Barrel of a 12 W underwater lamp, for 0.5 MPa in fresh and sea water. All distances run back from its front face.
- Front: a 26.5 mm glass lies on the face over a 22 x 1.5 O-ring; a screwed bezel, M28 x 1, ends at 6.8.
- Behind the glass: a reflector of 21 diameter, and an LED board of 20 diameter whose back lies at 6.3 and must be cooled. Its leads pass back in a 4 mm grommet, 7.4 off the axis.
- Driver board, 22 diameter, front at 13.8, put in from the rear.
- Rear cap: plugs in without turning; spigot 24.9 with a 22 x 1.5 O-ring at 27.1, then 25.9 from 30; its collar stops at 37.8. Two opposed M3 set screws lock it at 32.8.
- A clamp of 30.5 bore grips from 24.8 to 34.8.
- 1,000 a year.

Heat and sealing both point to one turned piece of aluminium. A bulkhead 3.5 mm thick stands behind the LED board and carries its 12 W straight into the wall and the water. Anodising guards it against the sea.

From the front I turn the thread, a 25 mm O-ring seat 1.15 deep, which squeezes the cord by 23%, and a 21.1 mm well for reflector and LED. From the rear come the driver's 22.4 mm seat and a 25 mm seal bore.

The last 8 mm open to 26 mm. The cap's O-ring therefore passes the set screws' holes unsqueezed and is not cut. Those holes lie behind the seal, in the flooded part, and under the clamp, which keeps the screws in.

Round the seal the wall is 2.75 mm, and the pressure puts only 0.5 x 15.25 / 2.75 = 3 MPa on it. Two shallow grooves ring the barrel ahead of the clamp.

CAD program (build123d, mm):

```python
"""Lamp body. z runs back from the bezel's face; the barrel's own front face lies at z = 6.2."""

from build123d import *

LEAD_IN = 0.5
BEZEL_LEN = 13
BEZEL_THREAD = 28
GLASS_T = 3
GLASS_Z = 3.2
LAMP_FACE_Z = GLASS_Z + GLASS_T
LAMP_D = 30.5
LAMP_END_Z = 44
LAMP_RELIEF = 2
BARREL_GROOVES, BARREL_GROOVE_W, BARREL_GROOVE_DEPTH = (15, 28), 1.5, 0.6
REFLECTOR_D = 21
LAMP_SEAT_D, LAMP_SEAT_DEPTH = 25, 1.15  # for O-ring 22 x 1.5
LED_Z = 12.5
LED_WIRE_R = 7.4
LED_WIRE_HOLE = 4
BULKHEAD_T = 3.5
LAMP_ROOM_D = 19
DRIVER_Z = 20
DRIVER_SEAT_D = 22.4
LAMP_CAP_Z = (31, 55)
LAMP_MOUTH_D, LAMP_MOUTH_Z = 26, 36  # the O-ring passes the lock screws' holes unsqueezed
LAMP_LOCK_Z = 39
BASE = (Align.CENTER, Align.CENTER, Align.MIN)


def outline(points, plane=Plane.XY):
    """A closed sketch through (x, y) or (x, y, corner radius)."""
    corners = [p[:2] for p in points]
    if sum(a[0] * b[1] - a[1] * b[0] for a, b in zip(corners, corners[1:] + corners[:1])) < 0:
        corners.reverse()
    with BuildSketch(plane) as sketch:
        Polygon(*corners, align=None)
        for x, y, radius in (p for p in points if len(p) > 2):
            fillet(sketch.vertices().sort_by_distance((x, y, 0))[0], radius)
    return sketch.sketch


def half_section(*points):
    """A turned piece's section through (radius, z)."""
    return outline(points, Plane.XZ)


def rod(d, start, end, mode=Mode.ADD):
    start, end = Vector(start), Vector(end)
    with Locations(Plane(start, z_dir=end - start)):
        Cylinder(d / 2, (end - start).length, align=BASE, mode=mode)


def hole(d, start, end):
    rod(d, start, end, Mode.SUBTRACT)


r, thread, seat, root = LAMP_D / 2, BEZEL_THREAD / 2, LAMP_SEAT_D / 2, BEZEL_THREAD / 2 - 0.7
well, room, bore, mouth = REFLECTOR_D / 2 + 0.05, LAMP_ROOM_D / 2, DRIVER_SEAT_D / 2, LAMP_MOUTH_D / 2
floor = r - BARREL_GROOVE_DEPTH
grooves = [p for z in BARREL_GROOVES for p in ((r, z), (floor, z), (floor, z + BARREL_GROOVE_W), (r, z + BARREL_GROOVE_W))]
with BuildPart() as body:
    revolve(half_section((0, LAMP_FACE_Z), (thread - LEAD_IN, LAMP_FACE_Z), (thread, LAMP_FACE_Z + LEAD_IN), (thread, BEZEL_LEN - LAMP_RELIEF), (root, BEZEL_LEN - LAMP_RELIEF),
                         (root, BEZEL_LEN), (r, BEZEL_LEN), *grooves, (r, LAMP_END_Z), (0, LAMP_END_Z)), Axis.Z)
    revolve(half_section((0, 0), (seat, 0), (seat, LAMP_FACE_Z + LAMP_SEAT_DEPTH), (well, LAMP_FACE_Z + LAMP_SEAT_DEPTH), (well, LED_Z), (0, LED_Z)), Axis.Z, mode=Mode.SUBTRACT)
    revolve(half_section((0, LED_Z + BULKHEAD_T), (room, LED_Z + BULKHEAD_T), (room, DRIVER_Z), (bore, DRIVER_Z), (bore, LAMP_CAP_Z[0] - 1), (seat, LAMP_CAP_Z[0] - 1),
                         (seat, LAMP_MOUTH_Z - 2 * LEAD_IN), (mouth, LAMP_MOUTH_Z), (mouth, LAMP_END_Z - LEAD_IN), (mouth + LEAD_IN, LAMP_END_Z), (0, LAMP_END_Z)), Axis.Z, mode=Mode.SUBTRACT)
    hole(LED_WIRE_HOLE, (0, LED_WIRE_R, LED_Z), (0, LED_WIRE_R, LED_Z + BULKHEAD_T))
    hole(3, (0, -r, LAMP_LOCK_Z), (0, r, LAMP_LOCK_Z))

result = body.part
```
